To change a worn air grinder on a robot, the operator takes off this loose half of its clamp. From the axis of the 42 mm grinder and its back end, the fixed half is 58 mm wide, ends 2 mm behind the axis and has four M4 threads, 13 mm deep, 25 mm either side at 11 and 57 mm down; an M5×0.5 proximity switch must look at the grinder's side from the front, 8 mm down. A push of 40 N on the stone, 212 mm down, tries to lever this half off, in grit and oil. Yearly need: 2,500.

It wraps the front of the grinder with a constant section, so I saw it from an extruded 6061-T6 bar, 68 mm long, then notch, drill and tap it and taper the lower end. Anodising protects it from grit.

It starts 2 mm in front of the axis. With the fixed half that leaves a 4 mm gap, so the screws always pull on the grinder.

A push away from the fixed half tilts the grinder about the clamp's upper edge. The lower screws then take 40 × 212 × 57/(2 × (11² + 57²)), about 72 N each. The screw heads sit in 8 mm notches that open to the sides, 16 mm from the axis. With 14 mm of metal below them, M4×30 screws reach 12 mm into the threads.

The wall in front of the grinder is 4.5 mm, enough to thread the switch straight into it. The front corners are rounded to 12 mm.

The part in CadQuery (millimetres):

```python
"""Clamp cap. Z runs down from the grinder's back end, X forward from its axis; the saddle is the fixed half."""

import cadquery as cq

CLEARANCE = {2: 2.4, 3: 3.4, 4: 4.5, 5: 5.5, 6: 6.6, 8: 8.5, 16: 17.5}
CLAMP_WIDTH = 58
CLAMP_HEIGHT = 68
CLAMP_CAP = 25.5
CLAMP_GAP = 4
CLAMP_CAP_ROUND, CLAMP_TAPER, CLAMP_NOTCH = 12, 3.5, 8
CLAMP_SCREWS = (50, 46)
GRINDER_D = 42
SWITCH_Z = 8
SWITCH_THREAD = 5
CLAMP_HOLES = [(y * CLAMP_SCREWS[0] / 2, (CLAMP_HEIGHT + z * CLAMP_SCREWS[1]) / 2) for y in (-1, 1) for z in (-1, 1)]
CLAMP_SEAT = 16


def clamp_cap():
    """The cap's share of a rounded sleeve, which tapers to the grinder at its lower end."""
    return (
        cq.Workplane("XY", origin=(CLAMP_GAP / 2, 0, 0))
        .box(CLAMP_CAP - CLAMP_GAP / 2, CLAMP_WIDTH, CLAMP_HEIGHT, centered=(False, True, False))
        .edges("|Z and >X")
        .fillet(CLAMP_CAP_ROUND)
        .faces(">Z")
        .edges("not <X")
        .chamfer(CLAMP_TAPER)
        .cut(cq.Workplane("XY").circle(GRINDER_D / 2).extrude(CLAMP_HEIGHT))
    )


# notches for the screw heads, open to the sides
notches = (
    cq.Workplane("YZ", origin=(CLAMP_SEAT, 0, 0))
    .pushPoints([(2 * y, z) for y, z in CLAMP_HOLES])
    .slot2D(CLAMP_SCREWS[0] + CLAMP_NOTCH, CLAMP_NOTCH)
    .extrude(CLAMP_CAP)
)
screw_holes = cq.Workplane("YZ").pushPoints(CLAMP_HOLES).circle(CLEARANCE[4] / 2).extrude(CLAMP_CAP)
switch_hole = cq.Workplane("YZ").center(0, SWITCH_Z).circle(SWITCH_THREAD / 2).extrude(CLAMP_CAP)

result = clamp_cap().cut(notches).cut(screw_holes).cut(switch_hole)
```
